The last joint of a robot is driven by a belt and a pair of mitre gears. This shaft joins the belt's pulley to the first gear.

Positions along the shaft, from the wrist centre:

- Mitre gear: 10 mm bore, 11.5 to 26 mm, key 3 × 3 × 10 centred at 20. A shim of 0.2 to 0.8 mm behind it sets the mesh.
- Lip seal on 15 mm, from 30 to 37.
- Bearings of 15 mm bore: 38 to 45 and 55 to 62. Their inner rings turn under load.
- Pulley: 14 mm bore, from 62, clamped by an M5 end screw whose washer seat lies at 74.3; key 5 × 5 × 10 centred at 67.
- Peak torque 1.3 N m, belt pull 85 N, 4,200 rpm.
- 1,000 a year.

The thin end decides the steel. At 10 mm, 1.3 N m gives only about 7 MPa of shear, but a keyseat cuts into it and the load reverses all day. 42CrMo4 leaves a wide margin and grinds well for the bearings and the seal.

I turn it in steps from both ends up to an 18 mm collar, which fills the 10 mm between the bearings and touches only their inner rings. Both seats are ground to k5, 0.001 to 0.009 mm oversize. The rings' bores are up to 0.008 mm undersize, so the mean interference is about 0.009 mm and the rings can't creep. The model draws the seats at 15.012 mm; that isn't the size to grind to. The inner one runs on under the seal. Its end, at 26.5 mm, is the shoulder for a shim of middle thickness.

At the pulley the 15 mm seat stops 0.2 mm short of the ring's face, and the shaft ends at 74 mm, 0.3 short of the washer's seat. The end screw therefore clamps pulley, ring and collar together.

The model, in CadQuery:

```python
"""Bevel shaft."""

import math
import cadquery as cq

FIT = 0.04  # clearance of a spigot, off the shaft
RACE = 0.012  # the bearing seats are drawn this much over the rings' nominal bore, to show an interference; they are ground to k5
DRILL_POINT = 140
PITCH = {3: 0.5, 4: 0.7, 5: 0.8, 6: 1.0, 8: 1.25, 10: 1.5, 12: 1.75, 16: 2.0}
MOTOR_SHAFT = (14, 30)
MOTOR_KEY = (5, 5, 10)
KEY_PROUD = {3: 1.2, 5: 2, 6: 2.5, 8: 3}  # DIN 6885, by the key's height


def keyseat(shaft, key):
    (d, end), (width, height, length) = shaft, key
    floor = d / 2 + KEY_PROUD[height] - height
    return (
        cq.Workplane("YZ", origin=(floor, 0, end - 2 - length / 2))
        .slot2D(length, width, 90)
        .extrude(height)
    )


def tapped(z, d, depth):
    """A blind tapped hole, down from z."""
    pitch = PITCH[d]
    core = round(d - pitch, 1) / 2
    drill_end = z - depth - 2.5 * pitch
    tip = drill_end - core / math.tan(math.radians(DRILL_POINT / 2))
    return (
        cq.Workplane("XZ")
        .polyline([(0, z), (d / 2, z), (d / 2, z - depth), (core, z - depth), (core, drill_end), (0, tip)])
        .close()
        .revolve(360, (0, 0), (0, 1))
    )


BEARINGS = {"6902": (15, 28, 7)}
WEB = 44
PULLEY_START = 62
SHAFT_END = WEB + MOTOR_SHAFT[1]
OUTER_BEARING = PULLEY_START - BEARINGS["6902"][2]
MITRE_BACK = 26
MITRE_BORE = 10
MITRE_KEY = (3, 3, 10)
MITRE_SHIM = 0.5  # picked from 0.2 to 0.8 to set the backlash
BEVEL_BEARING = 38

START = 12
EDGE = 0.3
mitre_r = (MITRE_BORE - FIT / 2) / 2
seat_r = (15 + RACE) / 2
collar_r = 18 / 2
pulley_r = (MOTOR_SHAFT[0] - FIT / 2) / 2
mitre_end = MITRE_BACK + MITRE_SHIM
collar_start = BEVEL_BEARING + BEARINGS["6902"][2]
seat_end = PULLEY_START - 0.2
seat_edge = 0.4 * (seat_r - pulley_r)

blank = (
    cq.Workplane("XZ")
    .polyline([
        (0, START),
        (mitre_r - EDGE, START),
        (mitre_r, START + EDGE),
        (mitre_r, mitre_end),
        (seat_r - EDGE, mitre_end),
        (seat_r, mitre_end + EDGE),
        (seat_r, collar_start),
        (collar_r - EDGE, collar_start),
        (collar_r, collar_start + EDGE),
        (collar_r, OUTER_BEARING - EDGE),
        (collar_r - EDGE, OUTER_BEARING),
        (seat_r, OUTER_BEARING),
        (seat_r, seat_end - seat_edge),
        (seat_r - seat_edge, seat_end),
        (pulley_r, seat_end),
        (pulley_r, SHAFT_END - EDGE),
        (pulley_r - EDGE, SHAFT_END),
        (0, SHAFT_END),
    ])
    .close()
    .revolve(360, (0, 0), (0, 1))
)

result = (
    blank
    .cut(keyseat((MITRE_BORE, MITRE_BACK + 1), MITRE_KEY))
    .cut(keyseat((MOTOR_SHAFT[0], SHAFT_END), MOTOR_KEY))
    .cut(tapped(SHAFT_END, 5, 10))
)
```
